This is the handle on the pull cord of a small engine's starter. The cord draws it against the housing when it is not in use. Distances are from its seat, outwards along the cord.

- Seat: a steel eyelet with a round lip of 1.5 mm radius, 11.5 mm across, with a 5.5 mm bore.
- Housing wall: beside the eyelet it stands out up to 7 mm past the seat. Gloved fingers need 25 mm between wall and grip.
- Cord: 4 mm braided nylon, ending in an overhand knot about 12 mm wide and 20 mm long with its tail. A dealer must be able to tie a new one.
- Pull: 250 N, with at least three fingers, on a grip at least 70 mm long.
- Knocks against the eyelet at every rewind, outdoors, from -20 to 80 °C.
- 200,000 a year.

Fingers on both sides of the cord want a T. The grip is 82 mm long and 19 mm wide, rounded by 6 mm under the fingers and fluted there. The stem is 38.5 mm long, so at least 31 mm stays free for gloves even where the wall stands out.

Black polypropylene takes the knocks and the weather, provided that it is an impact copolymer: the plain homopolymer turns brittle at about 0 °C and could crack on the eyelet in frost. The handle is moulded along the cord, without slides. Its bar is hollow with 2.5 mm walls, which thin to 2 mm at the open back and to 1.7 mm in the side panels, so that it cools evenly, and two cross ribs stiffen it. The hollow is open at the back, where a new knot can be tied and drawn in.

The knot sits on a 3.5 mm floor with a 4.6 mm hole. A 250 N pull shears that floor at about 250/(π × 8 × 3.5) = 2.8 MPa. The hole's edge below is chamfered, to lead the cord in. At the stem's tip the bore's mouth is hollowed to nest on the eyelet's lip, which centres the handle.

CAD program (FreeCAD, mm):

```python
"""Handle."""

import FreeCAD as App
import Part
from FreeCAD import Vector
from math import cos, radians, sin, tan

SHEET = 0.91
EYE_BORE = 5.5
EYE_FLARE = 1.5
WALL = 2.5
DRAFT = 1
LEAST_DRAFT = 0.6
KNOT_HOLE = 4.6
WEB_RIB_W = 1.6
STEM_L, STEM_ROOT_D, STEM_BLEND = 38.5, 15, 5
GRIP_L, GRIP_W, GRIP_CORNER, GRIP_ROUND = 82, 19, 3.5, 6
GRIP_SEAM, GRIP_ENDS, GRIP_TOP, GRIP_STEP = 52, 61.5, 64.5, 0.35
LABEL_L, LABEL_DEPTH = 36, 0.35
FLUTE_ANGLES, FLUTE_D, FLUTE_DEPTH, FLUTE_FROM = (5, 25, 45), 1.6, 0.35, 14
STEM_TIP_D, STEM_CHAMFER, STEM_BORE, STEM_NEST, GRIP_RIB_X, KNOT_FLOOR = 13.5, 0.7, 8.8, 0.5, 18, 3.5
ROPE_LEAD = 1.5
KNOT_SEAT = STEM_L + WALL
STEM_AT = SHEET + EYE_FLARE - STEM_NEST  # from the inside of the wall


def lean(height, angle=DRAFT):
    return height * tan(radians(angle))


def block(z0, l0, w0, z1, l1, w1):
    """A block centred on Z, l0 x w0 at z0 and l1 x w1 at z1."""
    wedge = Part.makeWedge(
        -l0 / 2, z0, -w0 / 2, -w1 / 2, -l1 / 2,
        l0 / 2, z1, w0 / 2, w1 / 2, l1 / 2,
    )
    return wedge.rotated(Vector(0, 0, 0), Vector(1, 0, 0), 90)


def rounded_block(length, width, corner, z, height, angle):
    """A drafted block with conical corners; a negative angle widens it upwards."""
    step = lean(height, angle)
    inner_l, inner_w = length - 2 * corner, width - 2 * corner
    pieces = [
        block(z, length, inner_w, z + height, length - 2 * step, inner_w),
        block(z, inner_l, width, z + height, inner_l, width - 2 * step),
    ]
    for i, (sx, sy) in enumerate(((1, 1), (-1, 1), (-1, -1), (1, -1))):
        centre = Vector(sx * inner_l / 2, sy * inner_w / 2, z)
        quarter = Part.makeCone(corner, corner - step, height, centre, Vector(0, 0, 1), 90)
        pieces.append(quarter.rotated(centre, Vector(0, 0, 1), 90 * i))
    return pieces[0].multiFuse(pieces[1:])


def grip_bar(inset, top):
    """The bar of the T, with its underside rounded for the fingers."""
    bottom = STEM_L + inset
    length, width = GRIP_L - 2 * inset, GRIP_W - 2 * inset
    step = lean(top - bottom, LEAST_DRAFT if inset else DRAFT)
    bar = block(bottom, length - 2 * step, width - 2 * step, top, length, width)
    long_edges = [e for e in bar.Edges if abs(e.CenterOfMass.x) < 1 and e.CenterOfMass.z < top - 1]
    bar = bar.makeFillet(GRIP_ROUND - inset, long_edges)
    end_edges = [e for e in bar.Edges if abs(e.CenterOfMass.x) > GRIP_L / 4 and e.CenterOfMass.z < top - 1]
    return bar.makeFillet(GRIP_CORNER - inset, end_edges)


def edges_inside(shape, radius, z0, z1):
    box = App.BoundBox(-radius, -radius, z0, radius, radius, z1)
    return [e for e in shape.Edges if box.isInside(e.BoundBox)]


round_y, round_z = GRIP_W / 2 - lean(GRIP_SEAM - STEM_L - GRIP_ROUND) - GRIP_ROUND, STEM_L + GRIP_ROUND
flute = GRIP_ROUND + FLUTE_D / 2 - FLUTE_DEPTH

# Bar and stem, with flutes under the fingers
handle = grip_bar(0, GRIP_SEAM).fuse(Part.makeCone(STEM_TIP_D / 2, STEM_ROOT_D / 2, round_z))
handle = handle.makeFillet(STEM_BLEND, edges_inside(handle, STEM_ROOT_D, STEM_L - 1, round_z))
handle = handle.makeChamfer(STEM_CHAMFER, [e for e in handle.Edges if e.BoundBox.ZMax < STEM_CHAMFER])
flute_points = [
    (side * (round_y + flute * sin(radians(a))), round_z - flute * cos(radians(a)))
    for a in FLUTE_ANGLES
    for side in (1, -1)
]
for x in (GRIP_L / 2, -FLUTE_FROM):
    for y, z in flute_points:
        handle = handle.cut(
            Part.makeCylinder(FLUTE_D / 2, GRIP_L / 2 - FLUTE_FROM, Vector(x, y, z), Vector(-1, 0, 0))
        )

# Crown, with a panel on each side
crown_h = GRIP_TOP + 1 - GRIP_SEAM
crown = rounded_block(
    GRIP_L - 2 * GRIP_STEP, GRIP_W - 2 * GRIP_STEP, GRIP_CORNER - GRIP_STEP, GRIP_SEAM, crown_h, LEAST_DRAFT
)
panel = rounded_block(LABEL_L, 2 * (GRIP_STEP + LABEL_DEPTH), 0, GRIP_SEAM, crown_h, -LEAST_DRAFT)
for y in (-GRIP_W / 2, GRIP_W / 2):
    crown = crown.cut(panel.translated(Vector(0, y, 0)))
handle = handle.fuse(crown)

left, right = Vector(-GRIP_L / 2, -GRIP_W, GRIP_ENDS), Vector(GRIP_L / 2, -GRIP_W, GRIP_ENDS)
arc = Part.Arc(left, Vector(0, -GRIP_W, GRIP_TOP), right).toShape()
above = Part.makePolygon(
    [right, Vector(GRIP_L / 2, -GRIP_W, 2 * GRIP_TOP), Vector(-GRIP_L / 2, -GRIP_W, 2 * GRIP_TOP), left]
)
handle = handle.cut(Part.Face(Part.Wire([arc] + above.Edges)).extrude(Vector(0, 2 * GRIP_W, 0)))

# Hollow with two ribs, the knot's floor, the stem's bore, and a nest for the eyelet
rib_step = lean(GRIP_ENDS - STEM_L, LEAST_DRAFT)
rib = block(STEM_L, WEB_RIB_W, GRIP_W, GRIP_ENDS, WEB_RIB_W - 2 * rib_step, GRIP_W - 2 * rib_step)
hollow = grip_bar(WALL, GRIP_TOP + 1)
for x in (-GRIP_RIB_X, GRIP_RIB_X):
    hollow = hollow.cut(rib.translated(Vector(x, 0, 0)))
floor_z = KNOT_SEAT - KNOT_FLOOR
lead_r = KNOT_HOLE / 2 + 0.5
handle = handle.cut(hollow)
handle = handle.cut(Part.makeCone(STEM_BORE / 2, STEM_BORE / 2 - lean(STEM_L, LEAST_DRAFT), floor_z))
handle = handle.cut(Part.makeCylinder(KNOT_HOLE / 2, GRIP_TOP))
handle = handle.makeChamfer(ROPE_LEAD, edges_inside(handle, lead_r, floor_z - 0.5, floor_z + 0.5))
handle = handle.cut(
    Part.makeTorus(EYE_BORE / 2 + EYE_FLARE, EYE_FLARE, Vector(0, 0, SHEET - STEM_AT), Vector(0, 0, 1))
)

result = handle
Part.show(result)
```
